Each long side of our robot station's plinth needs a member that holds two levelling feet and puts weight low down, at least 12 kg of it. Take the floor as zero height and the midpoint between the feet as zero length.

The feet stand at ±545 mm, on round pads 60 mm across, which are 5 mm high at the rim and rise evenly to 10 mm at a radius of 16 mm. Their threads are M24 × 2 and run from 14 to 90 mm high; they are turned from above with a key. The member is welded against the plinth's steel side wall, whose inner face is 25 mm from the feet's axes, whose lower edge is 8 mm high and which is flat from −580 to +574 mm. The deck's underside is at 123 mm. Each foot pushes up with 3.5 kN at worst, and a floor anchor through it can pull down with 2 kN. The feet need at least 15 mm of adjustment downward and 5 mm upward. Quantity: 400 a year.

Weight and thread length both ask for solid steel, so this is S235 flat bar, 50 × 30 mm, sawn to 1,140 mm and tapped in a jig. It weighs 1,140 × 50 × 30 mm × 7.85 g/cm³, less the holes, or about 13.2 kg.

The 50 mm width puts the feet on the bar's centre line with its side against the wall, and leaves 13 mm of steel on both sides of the thread. The 30 mm height gives 1.25 diameters of thread, which also keeps the foot upright. Set from 40 to 70 mm high, the bar leaves 26 mm of thread below it and 20 mm above. That is enough both ways, but pads of 60 mm reach 5 mm under the wall and would meet its lower edge after 1.2 mm, not the 5 mm needed. No shape of the bar helps there, so the feet's designer is asked for pads of 45 mm at most, which rise inside the wall with 2.5 mm to spare. The threads, and with them the bar, stay the same.

The length carries the bar 25 mm past each foot's axis, while it still ends short of both ends of the wall. Both threads go right through, so the bar has no top or bottom to mix up.

CAD program (build123d, mm):

```python
"""Ballast bar. z = 0 is its underside, which lies 40 mm above the floor; x = 0 is midway between the feet."""

import math
from collections import defaultdict, namedtuple
from build123d import *

SOCKET_THREAD, POWER_THREAD, AIR_THREAD = 16, 20, 13.16       # M16 x 1.5 of an M12 panel socket, M20 x 1.5, G1/4
PITCH = {3: 0.5, 4: 0.7, 5: 0.8, 6: 1, 8: 1.25, 10: 1.5, 12: 1.75}
FINE = {SOCKET_THREAD: 1.5, POWER_THREAD: 1.5, AIR_THREAD: 1.337, 24: 2}
PITCH |= FINE
BALLAST_W = 50
BALLAST_H = 30
BALLAST_L = 1140
FEET_X = 545
FOOT_THREAD = 24
Bore = namedtuple("Bore", "at along d depth kind counter sink", defaults=("plain", None, None))
DOWN = (0, 0, -1)
LOW = (Align.CENTER, Align.CENTER, Align.MIN)


def segments(points):
    """A closed outline as lines (a, b) and arcs (a, b, centre). A third number at a corner is a radius, or a chamfer if negative."""
    ends = []
    for k, point in enumerate(points):
        p, size = Vector(point[:2]), point[2] if len(point) > 2 else 0
        u = (Vector(points[k - 1][:2]) - p).normalized()
        v = (Vector(points[(k + 1) % len(points)][:2]) - p).normalized()
        half = math.radians(u.get_angle(v)) / 2
        back = size / math.tan(half) if size > 0 else -size
        ends.append((p + u * back, p + v * back, p + (u + v).normalized() * (size / math.sin(half)) if size > 0 else None))
    out = []
    for k, (a, b, centre) in enumerate(ends):
        if centre is not None:
            out.append((a, b, centre))
        elif (b - a).length > 1e-6:
            out.append((a, b))
        if ((following := ends[(k + 1) % len(ends)][0]) - b).length > 1e-6:
            out.append((b, following))
    return out


def sketch(points, plane=Plane.XY):
    with BuildSketch(plane) as face:
        with BuildLine():
            for a, b, *centre in segments(points):
                if centre:
                    c = centre[0]
                    ThreePointArc(a, c + (a + b - c * 2).normalized() * (a - c).length, b)
                else:
                    Line(a, b)
        make_face()
    return face.sketch


def raise_up(points, height, plane=Plane.XY, mode=Mode.ADD):
    extrude(sketch(points, plane), height, dir=plane.z_dir, mode=mode)


def rectangle(w, h, radius=0.0, x=0.0, y=0.0):
    return [(x - w / 2, y - h / 2, radius), (x + w / 2, y - h / 2, radius), (x + w / 2, y + h / 2, radius), (x - w / 2, y + h / 2, radius)]


def drill(holes):
    """Plain ("pocket": blind), reamed, tapped ("tap": through, "blind"), counterbored and countersunk holes."""
    alike = defaultdict(list)
    for hole in holes:
        alike[hole[2:]].append(Plane(hole.at, z_dir=hole.along))
    for (d, depth, kind, counter, sink), places in alike.items():
        with Locations(*places):
            Cylinder(d / 2, depth, align=LOW, mode=Mode.SUBTRACT)
            if kind == "blind":
                Cylinder(core_drill(d) / 2, depth + 3 * PITCH[d], align=LOW, mode=Mode.SUBTRACT)
            if counter:
                Cylinder(counter[0] / 2, counter[1], align=LOW, mode=Mode.SUBTRACT)
            if sink:
                Cone(sink / 2, d / 4, sink / 2 - d / 4, align=LOW, mode=Mode.SUBTRACT)


def core_drill(d):
    return round(d - PITCH[d] + 0.001, 1)


def straight(points, z, along, *sizes, **more):
    return [Bore((x, y, z), along, *sizes, **more) for x, y in points]


def ballast_holes():
    return straight([(-FEET_X, 0), (FEET_X, 0)], BALLAST_H, DOWN, FOOT_THREAD, BALLAST_H, "tap")


outline = rectangle(BALLAST_L, BALLAST_W)
thickness = BALLAST_H
windows = ()
holes = ballast_holes()

with BuildPart() as part:
    raise_up(outline, thickness)
    for window in windows:
        raise_up(window, thickness, mode=Mode.SUBTRACT)
    drill(holes)

result = part.part
```
